To show the oil level in a vacuum pump's boiler, a short horizontal neck leads from the shell to a window. Distances are from the pump's vertical axis, heights from its lower edge.
- Shell: 549.8 mm outside diameter, with a 90.2 mm opening centred at height 127. The boiler floor is at 82, and oil must drain back to it.
- Window flange: its back is at 338, with a recess 102 in diameter and 3 deep, and a 90.2 bore.
- Two round bosses of 38 mm, for filling and draining, enter at 302, one from straight above and one from straight below.
- Hot silicone oil and vacuum inside; all joints tight for good.
- 150 a year.

Pipe of 101.6 mm with a 90.2 bore does most of the work as it comes. Only its outer end needs turning: raw pipe may be 1% over size, 102.6 mm, and would not enter the flange's recess. The last 4 mm are turned to 101.6 and fit with 0.2 mm a side. Its bore matches the shell's opening, and its lowest line lies at 81.9, level with the boiler floor, so no oil is trapped.

The inner end is milled to a saddle of the shell's own 274.9 mm radius and sits on the outside of the shell. The unbroken weld runs round the bore, on the vacuum side; outside, the joint is only stitched, so that no air is trapped in it. The outer end reaches 341, the bottom of the recess.

Two holes of 38.4 mm, in line through top and bottom, take the bosses. They leave 7.9 mm of pipe to the saddle, enough to keep the two welds apart. Mild steel matches everything it is welded to. The pipe is sawn, turned at its outer end, then milled from each side in turn.

CAD program (CadQuery, mm):

```python
"""Sight neck. The origin is on the neck's axis at the shell's outside, 274.9 from the pump's axis and 127 up; z points outward, y up."""

import cadquery as cq

BORE = 539.8
WALL = 5
R_OUT = BORE / 2 + WALL
WELD_GAP = 0.2
SIGHT_BACK = 338
NECK_D, NECK_BORE, NECK_SOCKET = 101.6, 90.2, 3
BOSS_AT = 302
BOSS_D = 38

NECK_L = SIGHT_BACK + NECK_SOCKET - R_OUT

neck = (
    cq.Workplane("XY", origin=(0, 0, -WALL))
    .circle(NECK_D / 2)
    .circle(NECK_BORE / 2)
    .extrude(NECK_L + WALL)
)

# saddle on the shell
shell = cq.Workplane("XZ", origin=(0, 0, -R_OUT)).circle(R_OUT).extrude(NECK_D, both=True)
neck = neck.cut(shell)

boss_hole = (
    cq.Workplane("XZ", origin=(0, 0, BOSS_AT - R_OUT))
    .circle(BOSS_D / 2 + WELD_GAP)
    .extrude(NECK_D, both=True)
)
neck = neck.cut(boss_hole)

result = neck
```
